- Job: hold a spur pinion on the shaft of a track motor in a tracked robot, tight against a collar behind it.
- Datum: the outer end face of the pinion's hub.
- Hub: 28 mm outside, 16 mm bore with a 0.5 mm lead-in. Its keyway is open at this face and reaches 10.3 mm from the axis.
- Shaft: 16 mm, ends 0.5 mm below the datum, with an M4 thread 10 mm deep in its end.
- Room: a hull wall stands 4 mm beyond the datum and does not turn.
- Load: a key carries the torque, and straight teeth give no steady end thrust.
- Environment: greased, inside a sealed hull.
- 60 a year.

The cap has to bear on the hub and not on the shaft. The shaft ends 0.5 mm lower, so a flat disc does that and the screw's pull clamps the pinion.

The disc is 24 mm across. After its 0.5 mm edge chamfer it touches out to 23 mm, which covers the keyway's 20.6 mm and keeps the key in. It stays inside the 28 mm hub.

Only 4 mm separates hub and wall, and a standing screw head would use that up. The disc is therefore 3 mm thick with a countersink for an M4 screw, whose head lies flush. That leaves 1 mm to the wall. The countersink is about 2.2 mm deep, so metal remains under it.

The load is only clamping, so 6061-T6 aluminium is enough. The cap is turned from bar and drilled on its axis.

The part in FreeCAD (millimetres):

```python
"""Pinion cap."""

import FreeCAD as App
import Part
from FreeCAD import Vector

CLEARANCE = {3: 3.4, 4: 4.5, 5: 5.5, 6: 6.6, 8: 9}
LEAD_IN = 0.5
TRACK_THREAD = (4, 10)
PINION_CAP = (0, [(24, 3)], [])

diameter, height = PINION_CAP[1][0]
m = TRACK_THREAD[0]
d = CLEARANCE[m]
mouth = 2.24 * m
sink = (mouth - d) / 2

cap = Part.makeCylinder(diameter / 2, height)
rims = [e for e in cap.Edges if isinstance(e.Curve, Part.Circle)]
cap = cap.makeChamfer(LEAD_IN, rims)

cap = cap.cut(Part.makeCylinder(d / 2, height))
cap = cap.cut(Part.makeCone(d / 2, mouth / 2, sink, Vector(0, 0, height - sink)))

result = cap
Part.show(result)
```
